Design the rail that joins the front left corner of a rack shelf's tray to the cabinet's post; the same piece, turned round, serves the rear right corner. Measure from the corner where the tray's end, its wall's outer face and its deck's underside meet.

- Tray: wall 27 mm high, outside bend radius 2.7 mm. Wall slots 40 x 7 mm, 14.5 mm up, with middles 30, 95 and 160 mm in from the end. Under the deck, the first 15 mm inboard of the wall's face is free.
- Post: its outer face lies 0 to 100 mm beyond the tray's end, its inner edge 12 mm outboard. M6 holes 19.55 mm outboard, 10.7 mm below and 21.05 mm above the datum.
- Standard panel outline: to 28.3 mm outboard, from 16.65 mm below to 27 mm above.
- Two M6 screws with 14.2 mm flange nuts clamp the rail at any setting.
- Loads at full reach: 49 N down, 50 N sideways.
- 10,000 a year, plus as many mirrored. Dry rooms, light grey.

Friction alone is a poor way to hold 49 N on a 100 mm reach, so the rail is an angle: a ledge reaches 12 mm under the deck and carries it directly. That leaves 3 mm of the free strip.

The rail is 212 mm long and keeps 110 mm along the tray at full reach. Two 85 x 7 mm slots give the travel; the 9 mm bridge between them ties the web's upper and lower strips together.

The ear bends outward and hangs below the web to fill the panel's height. Its oblong holes, 10.3 x 6.8 mm, give the M6 screws room sideways. A 3 mm relief parts the ear's bend from the ledge's and leaves a neck 23.5 mm tall. Sideways, 50 N x 50 mm over 15.7 mm³ is 160 MPa, so the steel is 2 mm S235, which yields at 235.

With the mirrored rails, 20,000 flats a year pay for a blanking die, and one flat serves both hands. Brake bending, tumbling and powder follow.

CAD program (OpenSCAD, mm):

```openscad
// Left rail. The ear's face lies at x = 0, the web's inner face at y = 0, the ear's lower edge at z = 0, 16.65 below the brief's datum.

$fn = 96;

RACK_W = 482.6;
EAR_H = 43.65;
HOLE_SPAN = 465.1;
HOLE_PITCH = 31.75;
HOLE_L = 10.3;
HOLE_W = 6.8;
EAR_CORNER = 1.5;
WALL_H = 27;
WIDTH = 426;  // 445.2 over the screws' tips, which pass between IEC 60297 posts 450 apart
DECK_Z = EAR_H - WALL_H;  // the deck's underside
SLOT_W = 7;  // in walls and rails: room for M6, the powder and the scatter of two bends
SLOT_Z = EAR_H - 12.5;
RAIL_L = 212;
RAIL_T = 2;
RAIL_R = 2.5;  // the inside radius suits the ear's bend, which runs along the steel's grain
RAIL_CORNER = 3;
RAIL_SLOT_L = 85;
RAIL_SLOTS = [58.5, 152.5];  // middles, from the ear's face
LEDGE_W = 12;  // how far the ledge reaches under the deck
LEDGE_Z = DECK_Z - RAIL_T;  // the ledge's underside
RELIEF_W = 3;  // bend relief between ledge and ear
LEDGE_RELIEF = 5.5;
EAR_STEP = 1.5;  // the ear's lower part begins clear of the bend, with a round inside corner
EAR_STEP_R = 1;
EAR_W = (RACK_W - WIDTH) / 2;
EAR_HOLE_Y = (HOLE_SPAN - WIDTH) / 2;

bend = RAIL_R + RAIL_T;
eps = 0.01;

function arc(centre, r, from, to, steps = 24) =
    [for (i = [0:steps])
        let (a = from + (to - from) * i / steps)
        centre + r * [cos(a), sin(a)]];

// slot of overall length l along x
module slot(l, w) {
    hull()
        for (side = [-1, 1])
            translate([side * (l - w) / 2, 0])
                circle(d = w);
}

// what a rounding takes off a corner at the origin
module corner(r) {
    difference() {
        translate([-eps, -eps])
            square(r + eps);
        translate([r, r])
            circle(r);
    }
}

// extrudes a profile in y and z along x
module along_x(length) {
    rotate([90, 0, 90])
        linear_extrude(length)
            children();
}

// extrudes a profile in x and z through the web
module through_web() {
    translate([0, eps, 0])
        rotate([90, 0, 0])
            linear_extrude(RAIL_T + 2 * eps)
                children();
}

// the ear hangs below the web
module ear_outline() {
    offset(r = EAR_CORNER) offset(delta = -EAR_CORNER)
        offset(r = -EAR_STEP_R) offset(delta = EAR_STEP_R)
            union() {
                // runs on past the web, whose edges stay square
                translate([-EAR_W, LEDGE_Z])
                    square([EAR_W + 10, EAR_H - LEDGE_Z]);
                translate([-EAR_W, 0])
                    square([EAR_W - bend - EAR_STEP, EAR_H]);
            }
}

// web and ear
module web_and_ear() {
    intersection() {
        translate([0, 0, -eps])
            linear_extrude(EAR_H + 2 * eps)
                polygon(concat(
                    [[0, -EAR_W - eps]],
                    arc([-bend, -bend], bend, 0, 90),
                    [[-RAIL_L, 0], [-RAIL_L, -RAIL_T]],
                    arc([-bend, -bend], RAIL_R, 90, 0),
                    [[-RAIL_T, -EAR_W - eps]]
                ));
        translate([-RAIL_L - eps, 0, 0])
            along_x(RAIL_L + 2 * eps)
                ear_outline();
    }
}

// room for the ledge, and its relief
module ledge_room() {
    through_web() {
        translate([-RAIL_L - eps, LEDGE_Z - eps])
            square([RAIL_L - bend - RELIEF_W + eps, bend + eps]);
        translate([-bend - RELIEF_W / 2, LEDGE_Z])
            rotate(90)
                slot(2 * LEDGE_RELIEF, RELIEF_W);
    }
}

// ledge that carries the deck
module ledge() {
    difference() {
        translate([-RAIL_L, 0, 0])
            along_x(RAIL_L - bend - RELIEF_W)
                polygon(concat(
                    [[-RAIL_T, SLOT_Z]],
                    arc([RAIL_R, LEDGE_Z + bend], bend, 180, 270),
                    [[LEDGE_W, LEDGE_Z], [LEDGE_W, DECK_Z]],
                    arc([RAIL_R, LEDGE_Z + bend], RAIL_R, 270, 180),
                    [[0, SLOT_Z]]
                ));

        // rounded corners
        translate([0, 0, LEDGE_Z - eps])
            linear_extrude(RAIL_T + 2 * eps) {
                translate([-RAIL_L, LEDGE_W])
                    mirror([0, 1])
                        corner(EAR_CORNER);
                translate([-bend - RELIEF_W, LEDGE_W])
                    rotate(180)
                        corner(EAR_CORNER);
            }
    }
}

// long slots
module long_slots() {
    through_web()
        for (s = RAIL_SLOTS)
            translate([-s, SLOT_Z])
                slot(RAIL_SLOT_L, SLOT_W);
}

// IEC 60297 holes for M6 rack screws
module ear_holes() {
    translate([-RAIL_T - eps, 0, 0])
        along_x(RAIL_T + 2 * eps)
            for (side = [-1, 1])
                translate([-EAR_HOLE_Y, EAR_H / 2 + side * HOLE_PITCH / 2])
                    slot(HOLE_L, HOLE_W);
}

difference() {
    union() {
        difference() {
            web_and_ear();
            ledge_room();
        }
        ledge();
    }

    // rounded corner of the web
    through_web()
        translate([-RAIL_L, EAR_H])
            mirror([0, 1])
                corner(RAIL_CORNER);

    long_slots();
    ear_holes();
}
```
